A swimming-pool robot senses walls ahead with a small sonar transducer. This part holds the transducer in the nose and covers it from the front.

Datum: centre plane x 0, y rearward, ground z 0; mm.

- Sits in a tapered opening of the chassis nose, about 52 wide at z 80 and 34.6 wide at z 101.
- The chassis shelf behind it has its top at z 83. A 4.2 mm screw comes down through the shelf at x 0, y −195, to hold a brush support below. The pod may share it, with 2.5 mm under the screw's head.
- Transducer: 8 across, 9 long, bonded on, looking straight ahead at x 0, z 92.5. Its lead leaves rearward.
- The brush support reaches up to z 70.4 under the nose; brush tips reach y −231.
- Flooded on both sides, so depth puts no load on it. Sun and chlorine.
- Fitted from the front; 30,000 a year.

With water on both sides the pod needs no seal and no strength against depth, only a thin even wall in front of the transducer. That wall is 1.8 mm, in dark ASA, which stands the sun. The face stands at y −218.4, behind the brush tips, so the brushes meet a wall first.

It is an open-backed shell: the tapered window above, and a block 28 mm wide below it that reaches down to z 71, 0.6 mm above the brush support. With draft all one way it leaves a plain two-part mould without slides, parted at the open back.

A tongue 14 mm wide runs back over the shelf and ends in a fork round the existing screw. The pod slides in from the front and is clamped by a screw that the robot needs anyway. The fork's slot narrows inward from 5.1 to 4.4 mm, which guides it on to the screw.

CAD program (build123d, mm):

```python
"""Sensor pod. Dark window over the brush support, for the sonar transducer; its forked foot shares the support's screw. Here y points up (the brief's z) and z points ahead (the brief's -y)."""

import math
from build123d import *

WALL = 2.5
TUB_WALL = 3
DRAFT = 1
ALL = (-math.inf, math.inf)
BRUSH = (-195, 36)
FRONT_ARCH = [(-260, 5), (-151, 5), (-153, 80, 34), (-260, 80)]
POD, POD_CHIN = [(-25, 80.2, 1.5), (25, 80.2, 1.5), (17, 101, 3), (-17, 101, 3)], (28, 71)  # window (x, height); width and underside of the block below it
POD_Y = (-218.4, -215, -206)
POD_WALL = 1.8


def lean(height, draft=DRAFT):
    return abs(height) * math.tan(math.radians(draft))


def oblong(width, length, r=0, at=(0, 0)):
    return [(at[0] + i * width / 2, at[1] + j * length / 2, r) for i, j in ((-1, -1), (1, -1), (1, 1), (-1, 1))]


def span(x0, x1, y0, y1, r=0):
    return oblong(abs(x1 - x0), abs(y1 - y0), r, ((x0 + x1) / 2, (y0 + y1) / 2))


def outline(corners, z=0, inset=0):
    """A closed outline through corners (x, y, radius), listed anticlockwise, moved inward by inset."""
    points, turns = [Vector(*c[:2], z) for c in corners], []
    for k, corner in enumerate(corners):
        a, b = (points[k] - points[k - 1]).normalized(), (points[(k + 1) % len(points)] - points[k]).normalized()
        way, inward = math.copysign(1, a.cross(b).Z), Vector(0, 0, 1).cross(a + b) / (1 + a.dot(b))
        tip = points[k] + inward * inset
        if len(corner) > 2 and corner[2]:
            r = max(corner[2] - way * inset, 0.2)
            reach, centre = r * abs(a.cross(b).Z) / (1 + a.dot(b)), tip + inward * (way * r)
            turns.append((tip - a * reach, centre + (tip - centre).normalized() * r, tip + b * reach))
        else:
            turns.append((tip,))
    edges = []
    for before, turn in zip(turns[-1:] + turns, turns):
        edges += [Edge.make_line(before[-1], turn[0]), *([Edge.make_three_point_arc(*turn)] if len(turn) > 1 else [])]
    return Wire(edges)


def prism(corners, z0, z1, draft=DRAFT, inset=0):
    """An outline at z0, drawn to z1, narrowing by its draft."""
    if not draft:
        return Solid.extrude(Face(outline(corners, z0, inset)), (0, 0, z1 - z0))
    return Solid.make_loft([outline(corners, z0, inset), outline(corners, z1, inset + lean(z1 - z0, draft))], ruled=True)


def lengthwise(corners, y0, y1, draft=0, inset=0):
    """An outline (x, z), drawn along y."""
    return Plane.XZ * prism(corners, -y0, -y1, draft, inset)


def sharp_edges(shape, inside, x=ALL, y=ALL, z=ALL):
    """The sharp inside or outside edges of a shape that lie within these ranges."""
    faces, found = {}, []
    for face in shape.faces():
        for edge in face.edges():
            faces.setdefault(edge, []).append(face)
    for edge, pair in faces.items():
        if len(pair) == 2 and all(low - 0.02 < v < high + 0.02 for t in (0, 0.5, 1) for v, (low, high) in zip(edge @ t, (x, y, z))):
            a, b = (face.normal_at(edge @ 0.5) for face in pair)
            if a.get_angle(b) > 40 and shape.solid().is_inside(edge @ 0.5 + (a - b).normalized() * 0.05) == inside:
                found.append(edge)
    return found


def eased(room, r, **ranges):
    """A room with its edges rounded, so that it leaves round inside corners."""
    return room.solid().fillet(r, sharp_edges(room, False, **ranges))


foot, (window, chin, back) = FRONT_ARCH[2][1] + TUB_WALL, (-y for y in POD_Y)
lower = span(-POD_CHIN[0] / 2, POD_CHIN[0] / 2, POD_CHIN[1], foot + 5, 2.5)
fork = [(-2.8, -BRUSH[0] - 12), (2.8, -BRUSH[0] - 12), (2.2, 2.3 - BRUSH[0], 2), (-2.2, 2.3 - BRUSH[0], 2)]
with BuildPart() as pod:
    add([prism(POD, back, window, DRAFT), prism(lower, back, chin, DRAFT)])
    for shape, end in ((POD, window - POD_WALL), (lower, chin - POD_WALL)):
        add(eased(prism([(x, z, 3.2) for x, z, _ in shape], back, end, DRAFT, POD_WALL), POD_WALL / 2, z=(end, end)), mode=Mode.SUBTRACT)
    add(prism(span(-7, 7, foot - 0.15, foot + WALL + 0.2), window - 1, -BRUSH[0] - 6, 0.52))
    add(lengthwise(fork, foot - 1, foot + 4), mode=Mode.SUBTRACT)

result = pod.part
```
